A table tennis robot has screws turned by hand at four places, and the same screw should serve them all: 20,000 a year.

- Two places hold a clear cover, which also has four ST2.2 tapping screws that need a screwdriver. The screw passes a 2.2 mm flange with a 4.4 mm hole and enters an M4 nut that lies from 4.9 to 8.1 mm below the flange's surface. Beside it a ridge starts 6.5 mm from the screw's axis and slopes away; 5 mm up it is 13 mm off.
- Two places hold the ball column in its tub. The screw passes a 4 mm lug with an open slot of 4.4 mm and enters an M4 insert 6 mm long, directly below.
- Tightened and loosened with two fingers, often, sometimes with damp hands.
- It is in plain view.

One screw has to reach a nut 8.1 mm down and also hold in an insert under a 4 mm lug. A 9 mm shank does both: it passes right through the nut and leaves 5 mm in the insert. The first 1.5 mm under the shoulder is relieved to 3 mm, which costs no grip, as that length always lies in the clamped plate.

The head is 12 mm across, 12 high and knurled for damp fingers. It sits on a neck 8 mm across and 5 high. On the surface the ridge would leave only 0.5 mm beside the head; at the neck's top it leaves 7, enough for a fingertip. The neck's end is the shoulder that clamps.

It is turned from brass bar, which cuts fast and takes a clean knurl and thread, then nickel plated for looks and wear.

CAD program (CadQuery, mm):

```python
"""Thumb screw."""

import cadquery as cq

KNOB_D, KNOB_H, KNOB_NECK, KNOB_NECK_H, KNOB_THREAD, KNOB_RELIEF = 12, 12, 8, 5, 9, 1.5

top = KNOB_NECK_H + KNOB_H
result = (
    cq.Workplane("XZ")
    .polyline([(0, -KNOB_THREAD), (1.5, -KNOB_THREAD), (2, 0.5 - KNOB_THREAD), (2, -KNOB_RELIEF), (1.5, -KNOB_RELIEF), (1.5, 0), (KNOB_NECK / 2, 0),
               (KNOB_NECK / 2, KNOB_NECK_H), (KNOB_D / 2 - 0.5, KNOB_NECK_H),
               (KNOB_D / 2, KNOB_NECK_H + 0.5), (KNOB_D / 2, top - 0.8), (KNOB_D / 2 - 0.8, top), (0, top)])  # M4, knurled head
    .close()
    .revolve(360, (0, 0), (0, 1))
)
```
